- Closes the top of a guide sleeve on a suction tool, holds the upper bush of the sliding tube, and takes the thrust of the return spring.
- Datum: the sleeve's top face, 49 mm across, with a 40 mm bore and three 1.7 mm pilot holes, 8 mm deep, on a 44.6 mm circle.
- The bush is 32.7 mm across and ends 24 mm above the datum. Its flange, 36.6 mm across and 1.5 mm thick, has its underside 10.5 mm above the datum. The spring, 35 mm across, pushes there from below.
- Spring thrust: 37 to 76 N. The tube also pushes the bush sideways with about 43 N.
- The hose's elbow on the tube comes down to 38 mm above the datum. It turns on a ball bearing, 42 mm across, which two snap rings hold on the tube.
- It must come off with hand tools to change the spring.
- Indoor dust; 300 a year.

The spring tries to lift this cap off, so the bush's flange bears against a shoulder inside it, 12 mm above the sleeve. Below the shoulder the bore is 37 mm, clear of the spring. Above it, a 33 mm bore holds the bush, which is glued in.

A 39.7 mm spigot, 3 mm long, centres the cap in the sleeve, with 0.3 mm of play for printed faces.

Three 2.2 x 9.5 mm tapping screws hold it. The spring puts 76 / 3 = 25 N on each. The tube's 43 N, about 17 mm above the sleeve, tilts the cap; a screw stands 33.5 mm from the line through the other two, so this adds up to 43 x 17 / 33.5 = 22 N, and the worst screw holds 47 N. Their heads sit on 3 mm of nylon, in notches open to the outside, so a screwdriver comes straight down once the hose's elbow, its bearing and the bearing's two snap rings are off; the cap then lifts off over the tube. That leaves 6.5 mm of screw in the sleeve, where 47 N shears the nylon at less than 2 MPa, which it bears easily.

Outside, the cap tapers from 49 to 38 mm and ends level with the bush, 14 mm below the elbow. With its notches and stepped bore it suits sintered PA12, the sleeve's own material.

The model, in FreeCAD:

```python
"""Sleeve cap. z runs up the tube's axis; the sleeve's top face, the brief's datum, lies at z = 19."""

import FreeCAD as App
import Part
from FreeCAD import Vector


class SLEEVE:
    bore = 40
    high = 19
    cap = 49
    cap_top = 43
    spring_top = 29.5
    screws = 44.6  # bolt circle diameter


PRINTED_PLAY = 0.3  # across, wherever a printed face takes another piece


def round_body(points):
    """The section (r, z) turned about the z axis."""
    wire = Part.makePolygon([Vector(r, 0, z) for r, z in points + points[:1]])
    return Part.Face(wire).revolve(Vector(0, 0, 0), Vector(0, 0, 1), 360)


def slot(u, r, end, low, high):
    """A slot along +x with a round inner end about (u, 0)."""
    arc = Part.Arc(Vector(u, r, low), Vector(u - r, 0, low), Vector(u, -r, low)).toShape()
    sides = Part.makePolygon([Vector(u, -r, low), Vector(end, -r, low), Vector(end, r, low), Vector(u, r, low)])
    return Part.Face(Part.Wire([arc] + sides.Edges)).extrude(Vector(0, 0, high - low))


s, spigot = SLEEVE, (SLEEVE.bore - PRINTED_PLAY) / 2
cap = round_body([
    (18.5, s.high - 3),
    (spigot - 0.3, s.high - 3), (spigot, s.high - 3 + 0.3),  # 0.3 chamfer
    (spigot, s.high),
    (s.cap / 2, s.high),
    (s.cap / 2, s.high + 2),
    (19, s.cap_top - 3),
    (19.5, s.cap_top - 2),
    (19.5, s.cap_top - 0.5), (19.5 - 0.5, s.cap_top),  # 0.5 chamfer
    (16.5, s.cap_top),
    (16.5, s.spring_top + 1.5),
    (18.5, s.spring_top + 1.5),
])

# screw holes, with room for the heads open to the outside
u = s.screws / 2
hole = Part.makeCylinder(2.4 / 2, s.cap_top - s.high, Vector(u, 0, s.high))
head = slot(u, 2.3, u * 1.3, s.high + 3, s.cap_top)
for angle in (0, 120, 240):
    for tool in (hole, head):
        cap = cap.cut(tool.rotated(Vector(0, 0, 0), Vector(0, 0, 1), angle))

result = cap.removeSplitter()
Part.show(result)
```
